Small flat lids on a robot's deck need a hinge that also stops them when open. The same block serves every lid.

Datum: the pin's axis, midway along it. The shut lid lies toward -x, and z is up.
- The seat is 5 below the axis, with two holes for M3 screws from below at (9.5, ±9). The screws stand 6 mm above it. Under one lid, which reaches 101 mm from the axis on a single hinge, the seat ends 13 behind the axis.
- The lid's ear is 16 wide and 6 thick, centred on the axis, and ends 3.5 past it. It has a 3.1 bore for a 3 mm pin.
- The lid swings from flat to 115° and must rest there by itself.
- Longest lid: 157 mm from the axis, on a single hinge. Someone may shove its edge 20 N past open.
- Wiped with alcohol, seen by the user.
- 1,200 a year.

A 20 N shove at 157 mm is 3.1 N·m, and the stop edge is only 6.9 mm from the pin, so it takes about 455 N. Cheeks milled from 6061-T6 bar see only about 13 MPa under the pin, which would itself bend first.

The block is 21 × 28 × 10 mm. A slot 16.8 mm wide leaves two 5.6 mm cheeks and gives the ear 0.4 mm a side. The pin hole is 2.98 mm, a press fit in both cheeks, while the lid turns freely on the pin.

The slot's back wall stands 5.64 mm behind the axis. At 115° the lid's face lies exactly on that wall's top edge, so no separate stop is needed. The ear's corner sweeps a radius of 4.6 mm and clears the wall by 1 mm.

Two M3 threads, 8 mm deep, enter from below. If the block tips about its rear edge, 7.5 mm away, the screws share some 420 N. Under the 101 mm lid the seat ends 4 mm short of that edge, only 3.5 mm from the screws. There a 20 N shove makes them share some 580 N, which is still under 60 MPa in each.

The part in build123d (millimetres):

```python
"""Hinge block. Two cheeks for the pin; the cover opens until it lies on the edge between them."""

from collections import namedtuple
from math import cos, radians, sin
from build123d import *

X, Y, Z = Vector(1, 0, 0), Vector(0, 1, 0), Vector(0, 0, 1)
DOWN = (Align.CENTER, Align.CENTER, Align.MAX)
CUT, SIDES = Mode.SUBTRACT, (-1, 1)
FRONT = -322
SKIN = 4
WAIST = 195
NOSE_UP, RAKE, WAIST_HEIGHT = 4, 9, 208
SHELL = Pos(0, FRONT, WAIST_HEIGHT) * Rot(-NOSE_UP, 0, 0) * Pos(0, -FRONT, -WAIST)
FACE_IN_SHELL = Pos(0, FRONT, WAIST) * Rot(90 - RAKE, 0, 0)
FACE = SHELL * FACE_IN_SHELL
RECESS_LOW = -114
SCREEN_TILT = 23
SCREEN_IN_FACE = Pos(0, RECESS_LOW, -2) * Rot(-SCREEN_TILT, 0, 0) * Pos(0, 57)
SCREEN = FACE * SCREEN_IN_FACE
INSERT_L = 8
SHEET = 2
WALL_X = 315
FLOOR = 70
OUTER_X = WALL_X + SHEET
DECK = 188
DECK_T = 6
BACK = 245
UNDER = DECK - DECK_T
CEILING, PANEL_Y = 540, 348  # in SHELL
SUPPLY = Pos(175, 175, FLOOR) * Rot(0, 0, 180)
BOARD = Pos(-190, 150, FLOOR + 8)
BOARD_HOLES = [(x, y) for x in (-94, 0, 94) for y in (-74, 74)] + [(94, 47)]
LIGHT = SHELL * Pos(0, -120, CEILING - 8) * Rot(180, 0, 0)
LIGHT_HOLES = [(x, 0) for x in (-190, -76, 76, 190)]
UV_LAMP = SHELL * Pos(45, -170, CEILING) * Rot(180, 0, 0)
INLET = SHELL * Pos(90, PANEL_Y, 160) * Rot(-90, 0, 0) * Rot(0, 0, 180)
EARTH, PANEL_EARTH = Pos(110, 290, FLOOR), SHELL * Pos(140, PANEL_Y - SHEET, 160) * Rot(90, 0, 0) * Rot(0, 0, 90)
ARM_X = 339
CYCLER, STRIP, CHIP = Pos(-61, -11, DECK), Pos(67, -107, DECK), Pos(-54, -163, DECK)
RECOVERY = [Pos(165, -42, DECK), Pos(165, -170, DECK)]
SPINDLES = [*RECOVERY, CHIP]
NESTS = [Pos(-228, 88, DECK), Pos(113, 88, DECK)]
BAYS = [Pos(-232, -43, DECK), Pos(-232, -155, DECK)]
NEST_H = 13
BAY_H = 26
STAND_H = 30
RETAINER_T = 2
BLOCK_FLANGE = 3
PELTIER_T = 4
SINK_BASE = 10
DISC_T = 0.4
BLOCK_FOOT = -DECK_T - RETAINER_T - BLOCK_FLANGE
SINK_TOP = BLOCK_FOOT - PELTIER_T
HOOD_TRAVEL = 112
HOOD_SIZE = (190, 100)
HOOD_LOW = 10
HOOD_H = 22.5
HOOD = CYCLER * Pos(0, HOOD_TRAVEL, HOOD_LOW)
CAM_X = 69
BOWL_T = 1.2
BOWL_FOOT = -64
MOUNT_T = 4
MOUNT = DECK + BOWL_FOOT - MOUNT_T
DAMPERS = [(-135, -205), (-135, -120), (250, -205), (250, 5), (85, 15)]
LID_T = 6
LID_PIN = 5
LID_OPEN = 115
EAR_W = 16
RECOVERY_EARS = (-50, 50)
RECOVERY_HINGE, CHIP_HINGE = Pos(241, -106, DECK + LID_PIN), CHIP * Pos(80, 0, LID_PIN)
TIP_HINGE = NESTS[0] * Pos(0, 50, NEST_H + LID_PIN) * Rot(0, 0, 90)
HINGES = [*(RECOVERY_HINGE * Pos(0, y) for y in RECOVERY_EARS), CHIP_HINGE, TIP_HINGE]


def frame(origin, z, x=None):
    return Location(Plane(origin=origin, x_dir=x, z_dir=z))


def seats(way, points, within=Location()):
    """Places for screws whose heads look along way."""
    return [within * frame(p, way) for p in points]


def tipped(y, z):
    """A point of the housing's side view, on the level chassis."""
    return tuple((SHELL * Pos(0, y, z)).position)[1:]


def both_sides(x, points, inward=False):
    return [frame((s * x, *p), X * (-s if inward else s)) for s in SIDES for p in points]


def square(a, b, z=0):
    return [(x * a / 2, y * b / 2, z) for x in SIDES for y in SIDES]


Rail = namedtuple("Rail", "width height total gap car_w car_l holes pitch seat")
RAIL_9 = Rail(9, 6.5, 10, 2, 20, 28.9, (10, 15), 20, 3)
RAIL_12 = Rail(12, 8, 13, 3, 27, 34.7, (15, 20), 25, 3.5)
RAIL_15 = Rail(15, 10, 16, 4, 32, 58.8, (25, 25), 40, 5.5)


class Guide:
    """A miniature ball rail. place lies on its seat under the carriage, with x along the travel."""

    def __init__(self, rail, place, travel, length, side=1):
        self.rail, self.place, self.travel, self.length = rail, place, travel, length
        self.middle = place * Pos(sum(travel) / 2, 0)
        count = int((length - 10) // rail.pitch) + 1
        self.holes = [((k - (count - 1) / 2) * rail.pitch, 0, rail.seat) for k in range(count)]
        self.screws = seats(Z, self.holes[::2], self.middle)
        reach, beside = rail.car_l / 2 + 4.25, side * (rail.width / 2 + 4.75)  # M5 heads end the travel
        self.stops = seats(Z, [(travel[0] - reach, beside, 0), (travel[1] + reach, beside, 0)], place)
        self.sensors = [place * Pos(end, -beside) * Rot(0, 0, turn) * Pos(rail.car_l / 2 + 0.8, 0) for end, turn in zip(travel, (180, 0))]
        self.off_screws = (self.middle * Pos(self.holes[1][0], 0)).position - place.position

    def carried(self, thickness):
        return seats(Z, square(*self.rail.holes, self.rail.total + thickness), self.place)


class Drive:
    """A NEMA 17 lead screw motor. place is its flange, with z along the screw; its nut seats reach further on."""

    def __init__(self, place, reach, body, length, lead):
        self.place, self.body, self.length, self.lead = place, body, length, lead
        self.nut = place * Pos(0, 0, reach)
        self.nut_screws = seats(-Z, [(s * 8, 0, -3.5) for s in SIDES], self.nut)
        self.name = f"lead screw stepper motor 17 x {body}, Tr8 x {lead}, {length} long"

    def screws(self, thickness):
        return seats(Z, square(31, 31, thickness), self.place)

    def feet(self, stand):
        return seats(-Y, [(s * 14, stand - BRACKET_T, 16) for s in SIDES], self.place)


X_TRAVEL, Y_TRAVEL, Z_TRAVEL, MAGNET_TRAVEL = (-384, 61), (-335, 0), (-100, 0), (-81, 0)
PLATE_T, BRACKET_T, STAND, X_STAND = 10, 3, 26, 41
X_FACE, SADDLE_X, SADDLE_LEFT, X_RAILS, X_SCREW_Z = 312, 190, 156, (258, 347), 303
SADDLE_BACK = X_FACE - RAIL_15.total
SADDLE_FRONT = SADDLE_BACK - PLATE_T
BEAM_X = 230
BEAM_FRONT = -175
Y_RAIL_Z = 358
Y_SCREW = (208, 390)
BEAM_RIGHT, STEADY_REACH = BEAM_X + PLATE_T, BEAM_X + PLATE_T / 2 - Y_SCREW[0]
CASE_X = 186
CASE_LOW = 243
CASE_T = 1.5
BAND_TOP = 302
HEAD_FACE = 180
HEAD_T = 8
HEAD_TOP = 486
SLIDER_BACK = 222
HEAD_BACK = HEAD_FACE + HEAD_T
NOZZLE = Pos(104, 140, 276)  # the end of the tip cone; the pipettor's heights count from here
BARREL_L = 62
SHELF_T = 8.5
PUMP_SEAT = 136
CAMERA = frame((104, HEAD_BACK, 336), Y, X)
X_GUIDES = [Guide(RAIL_15, frame((SADDLE_X, X_FACE, z), -Y, X), X_TRAVEL, 510, s) for z, s in zip(X_RAILS, (1, -1))]
Y_GUIDE = Guide(RAIL_15, frame((BEAM_X, (HEAD_BACK + SLIDER_BACK) / 2, Y_RAIL_Z), -X, Y), Y_TRAVEL, 400)
Z_GUIDE = Guide(RAIL_12, frame((NOZZLE.position.X, HEAD_FACE, 446), -Y, Z), Z_TRAVEL, 135)
HOOD_GUIDES = [Guide(RAIL_9, CYCLER * frame((s * 84, HOOD_TRAVEL, 0), Z, Y), (-HOOD_TRAVEL, 0), 145, -s) for s in SIDES]
MAGNET_GUIDE = Guide(RAIL_9, frame((38, 10, UNDER), -Z, Y), MAGNET_TRAVEL, 145)
X_DRIVE = Drive(frame((-256, X_FACE - X_STAND, X_SCREW_Z), X, -Z), SADDLE_LEFT + 256, 48, 570, 8)
Y_DRIVE = Drive(frame((Y_SCREW[0], SADDLE_BACK, Y_SCREW[1]), -Y, -Z), SADDLE_BACK - SLIDER_BACK, 40, 480, 8)
Z_DRIVE = Drive(frame((152, HEAD_FACE - STAND, 316), Z, X), 124, 34, 150, 2)
HOOD_DRIVE = Drive(frame((CYCLER.position.X, 190, UNDER - STAND), -Y, X), 29, 34, 150, 2)
MAGNET_DRIVE = Drive(frame((MAGNET_GUIDE.place.position.X, 88, UNDER - STAND), -Y, X), 42, 34, 150, 2)
STEADIES = [frame((WALL_X, X_FACE - X_STAND, X_SCREW_Z), -X, Y), frame((Y_SCREW[0], BEAM_FRONT, Y_SCREW[1]), -Y, X)]
CLIPS = {
    "Large": {"base": frame((-5, 292, FLOOR), Z, X), "saddle": frame((166, SADDLE_BACK, 234), Y, X), "tray mouth": frame((220, 224, CASE_LOW + CASE_T), Z, Y),
              "tray": frame((220, 74, CASE_LOW + CASE_T), Z, Y), "slider": frame((220, 196, 328), -Z, -Y), "slot": frame((183, SLIDER_BACK, 391.5), Y, -X),
              "head": frame((112, HEAD_BACK, 384), Y, Z)},
    "Medium": {"cycler": frame((-162, 15, UNDER), -Z, Y), "peltier": frame((-135, -78, UNDER), -Z, X), "magnet": frame((10, 150, UNDER), -Z, X)},
    "Small": {"y motor": frame((212, SADDLE_FRONT, 318), -Y, Z), "pump": frame((86, HEAD_FACE + HEAD_T / 2, 420), -X, Z), "z sensor": frame((92, HEAD_BACK, 440), Y, Z),
              "hood": HOOD * frame((-7, 55, -24), -X, Z), "loop": frame((-125, 116, UNDER), -Z, X), "stand": frame((70, 45, UNDER), -Z, Y)}}
Fix = namedtuple("Fix", "head d length places")
FIX = {
    "base": Fix("Button", 4, 8, both_sides(OUTER_X, [(y, FLOOR + 11) for y in (-215, 40, 295)])),
    "deck rails": Fix("Button", 4, 8, both_sides(OUTER_X, [(y, UNDER - 13) for y in (-160, 0, 160)])),
    "back wall": Fix("Button", 4, 8, both_sides(OUTER_X, [(BACK + 10, z) for z in (215, 480)])),
    "ceiling": Fix("Button", 4, 8, both_sides(OUTER_X, [tipped(y, CEILING - 11) for y in (-165, 70, 300)])),
    "rear panel": Fix("Button", 4, 8, both_sides(OUTER_X, [tipped(PANEL_Y - 13, z) for z in (225, 500)])),
    "deck": Fix("Button", 4, 12, seats(Z, [(s * 301, y, DECK) for s in SIDES for y in (-222, 0, 222)])),
    "upper covers": Fix("Button", 4, 8, both_sides(WALL_X, [tipped(*p) for p in ((-170, 428), (-178, 328), (200, 428), (200, 260))], True)),
    "lower covers": Fix("Button", 4, 8, both_sides(WALL_X, [tipped(*p) for p in ((-120, 150), (-120, 105), (265, 175), (265, 130))], True)),
    "chin": Fix("Button", 4, 8, both_sides(WALL_X, [tipped(-278, 135), tipped(-283, 105)], True)),
    "door": Fix("Button", 4, 8, both_sides(ARM_X, [tipped(*p) for p in ((-222, 490), (-242, 360), (-261, 240))], True)),
    "top cover": Fix("Button", 4, 8, seats(-Z, [(s * 270, y, CEILING) for s in SIDES for y in (-70, 60)], SHELL)),
    "screen": Fix("Button", 4, 8, seats(-Z, square(184, 70, -SKIN - INSERT_L - 2), SCREEN)),
    "supply": Fix("Button", 4, 5, seats(-Z, square(150, 50, -SHEET), SUPPLY)),
    "fan": Fix("Cap", 4, 45, seats(Z, square(105, 105, FLOOR - DECK + 38), CYCLER)),
    "board": Fix("Button", 3, 6, seats(Z, [(*p, 1.6) for p in BOARD_HOLES], BOARD)),
    "light": Fix("Button", 3, 6, seats(Z, [(*p, 1.6) for p in LIGHT_HOLES], LIGHT)),
    "uv lamp": Fix("Button", 3, 6, seats(Z, [(s * 26, 0, 2) for s in SIDES], UV_LAMP)),
    "inlet": Fix("Cap", 3, 8, seats(Z, [(s * 20, 0, 3) for s in SIDES], INLET)),
    "earth": Fix("Button", 4, 16, seats(-Z, [(0, 0, -SHEET)], EARTH)),
    "panel earth": Fix("Button", 4, 16, seats(-Z, [(0, 0, -SHEET)], PANEL_EARTH)),
    "dampers": Fix("Cap", 6, 10, seats(Z, [(*p, MOUNT + MOUNT_T) for p in DAMPERS])),
    "posts": Fix("Cap", 6, 10, seats(-Z, [(*p, FLOOR - SHEET) for p in DAMPERS])),
    "spindles": Fix("Cap", 3, 10, [p for s in SPINDLES for p in seats(Z, square(22, 22, BOWL_FOOT + BOWL_T), s)]),
    "stack": Fix("Cap", 4, 25, seats(-Z, square(140, 76, SINK_TOP - SINK_BASE - 2 * DISC_T), CYCLER)),
    "cams": Fix("Cap", 3, 12, seats(-Z, [(s * CAM_X, y, -DECK_T) for s in SIDES for y in (58, 72)], CYCLER)),
    "hood rails": Fix("Cap", 3, 8, [p for g in HOOD_GUIDES for p in g.screws]),
    "hood stops": Fix("Cap", 5, 5, HOOD_GUIDES[1].stops),
    "hood": Fix("Button", 3, 25, [p for g in HOOD_GUIDES for p in g.carried(HOOD_H)]),
    "hood arm": Fix("Cap", 3, 16, seats(Y, [(0, HOOD_SIZE[1] / 2 + PLATE_T, z) for z in (5, 14)], HOOD)),
    "hood bracket": Fix("Button", 4, 8, HOOD_DRIVE.feet(STAND)),
    "hood motor": Fix("Button", 3, 6, HOOD_DRIVE.screws(BRACKET_T)),
    "hood nut": Fix("Cap", 3, 10, HOOD_DRIVE.nut_screws),
    "magnet rail": Fix("Cap", 3, 8, MAGNET_GUIDE.screws),
    "magnet stops": Fix("Cap", 5, 5, MAGNET_GUIDE.stops),
    "carrier": Fix("Cap", 3, 30, MAGNET_GUIDE.carried(27.5)),
    "magnet bracket": Fix("Button", 4, 8, MAGNET_DRIVE.feet(STAND)),
    "magnet motor": Fix("Button", 3, 6, MAGNET_DRIVE.screws(BRACKET_T)),
    "magnet nut": Fix("Cap", 3, 10, MAGNET_DRIVE.nut_screws),
    "stand": Fix("Cap", 4, 35, seats(-Z, [(3, s * 80, -DECK_T - STAND_H) for s in SIDES], STRIP)),
    "bays": Fix("Cap", 3, 30, [p for b in BAYS for p in seats(-Z, square(60, 100, -DECK_T - BAY_H), b)]),
    "hinges": Fix("Cap", 3, 12, [p for h in HINGES[:3] for p in seats(-Z, [(9.5, s * 9, -LID_PIN - DECK_T) for s in SIDES], h)]),
    "tip hinge": Fix("Button", 3, 25, seats(-Z, [(9.5, s * 9, -LID_PIN - NEST_H - DECK_T) for s in SIDES], TIP_HINGE)),
    "nests": Fix("Cap", 3, 12, [p for n in NESTS for p in seats(-Z, [(s * 45, s * 54, -DECK_T) for s in SIDES], n)]),
    "x plate": Fix("Button", 5, 12, both_sides(OUTER_X, [(X_FACE + PLATE_T / 2, z) for z in (252, 303, 353)])),
    "x rails": Fix("Cap", 3, 12, [p for g in X_GUIDES for p in g.screws]),
    "x stops": Fix("Cap", 5, 6, X_GUIDES[1].stops),
    "saddle": Fix("Cap", 3, 14, [p for g in X_GUIDES for p in g.carried(PLATE_T)]),
    "x block": Fix("Button", 4, 16, seats(Y, [(SADDLE_LEFT + 17, SADDLE_BACK, X_SCREW_Z + s * 10) for s in SIDES])),
    "x bracket": Fix("Button", 4, 8, X_DRIVE.feet(X_STAND)),
    "x motor": Fix("Button", 3, 6, X_DRIVE.screws(BRACKET_T)),
    "x nut": Fix("Cap", 3, 10, X_DRIVE.nut_screws),
    "x steady": Fix("Button", 4, 16, seats(Z, [(STEADY_REACH, s * 8, PLATE_T) for s in SIDES], STEADIES[0])),
    "x sensor": Fix("Cap", 3, 12, seats(Z, [(11, 0, 6)], X_GUIDES[0].sensors[0])),
    "beam": Fix("Cap", 5, 20, seats(Y, [(BEAM_X + PLATE_T / 2, SADDLE_BACK, z) for z in (274, 382, 397)])),
    "y rail": Fix("Cap", 3, 12, Y_GUIDE.screws),
    "y stops": Fix("Cap", 5, 6, Y_GUIDE.stops),
    "slider": Fix("Cap", 3, 16, Y_GUIDE.carried(12.5)),
    "y motor": Fix("Cap", 3, 14, Y_DRIVE.screws(PLATE_T)),
    "y nut": Fix("Cap", 3, 10, Y_DRIVE.nut_screws),
    "y steady": Fix("Button", 4, 16, seats(Z, [(STEADY_REACH, s * 8, PLATE_T) for s in SIDES], STEADIES[1])),
    "y sensor": Fix("Cap", 3, 12, seats(Z, [(11, 0, 6)], Y_SENSOR := frame((BEAM_X, 229, Y_RAIL_Z - 16.8), -X, -Z))),
    "beam roof": Fix("Button", 3, 6, seats(X, [(BEAM_RIGHT + CASE_T, y, 392) for y in (-120, 200)])),
    "beam tray": Fix("Button", 3, 6, seats(X, [(BEAM_RIGHT + CASE_T, y, 258) for y in (-120, 200)])),
    "beam side": Fix("Button", 3, 6, seats(-X, [(CASE_X, y, BAND_TOP + 6) for y in (-120, 30, 110)])),
    "beam cap": Fix("Button", 3, 12, seats(X, [(BEAM_RIGHT + 5, BEAM_FRONT + 6, z) for z in (285, 330)])),
    "head": Fix("Button", 4, 16, seats(-Y, [(x, HEAD_FACE, 394.5) for x in (138, 168)])),
    "head cover": Fix("Button", 3, 12, seats(Z, [(x, HEAD_FACE + HEAD_T / 2, HEAD_TOP) for x in (128, 165)])),
    "z rail": Fix("Cap", 3, 10, Z_GUIDE.screws),
    "z stops": Fix("Cap", 5, 6, Z_GUIDE.stops),
    "z slide": Fix("Button", 3, 12, Z_GUIDE.carried(9)),
    "z arm": Fix("Cap", 3, 35, seats(-X, [(-14, 22.5, z) for z in (170, 185)], NOZZLE)),
    "z bracket": Fix("Button", 4, 8, Z_DRIVE.feet(STAND)),
    "z motor": Fix("Button", 3, 6, Z_DRIVE.screws(BRACKET_T)),
    "z nut": Fix("Cap", 3, 10, Z_DRIVE.nut_screws),
    "z sensor": Fix("Cap", 3, 12, seats(Z, [(11, 0, 6)], Z_GUIDE.sensors[1])),
    "pump": Fix("Cap", 2.5, 10, seats(-Z, square(23, 23, PUMP_SEAT - 7), NOZZLE)),
    "barrel": Fix("Cap", 3, 12, seats(Z, [(s * 8, 0, BARREL_L + SHELF_T) for s in SIDES], NOZZLE)),
    "camera": Fix("Cap", 3, 8, seats(Z, [(s * 12, -16, 3) for s in SIDES], CAMERA)),
    **{f"{name} clip": Fix("Button", 3, 6, [place * Pos(0, 0, 2)]) for places in CLIPS.values() for name, place in places.items()},
}
PITCH = {2.5: 0.45, 3: 0.5, 4: 0.7, 5: 0.8, 6: 1}


def slab(x, y, z, mode=Mode.ADD):
    """A block between two x, two y and two z."""
    with Locations([tuple(sum(v) / 2 for v in (x, y, z))]):
        Box(*(abs(v[1] - v[0]) for v in (x, y, z)), mode=mode)


def bore(places, d, depth, within=Location()):
    with Locations([within.inverse() * p for p in places]):
        Cylinder(d / 2, depth, align=DOWN, mode=CUT)


def tap(*names, within=Location(), through=False):
    for fix in map(FIX.get, names):
        bore(fix.places, fix.d, fix.length + (8 if through else 4 * PITCH[fix.d]), within)


stop = (LID_T / 2 - LID_PIN * cos(radians(LID_OPEN))) / sin(radians(LID_OPEN))
with BuildPart() as part:
    slab((-4, 17), (-14, 14), (-LID_PIN, LID_PIN))
    slab((-4, stop), (-EAR_W / 2 - 0.4, EAR_W / 2 + 0.4), (-LID_PIN, LID_PIN), CUT)
    bore([frame((0, 14, 0), Y)], 2.98, 28)
    tap("hinges", within=CHIP_HINGE)

result = part.part
```
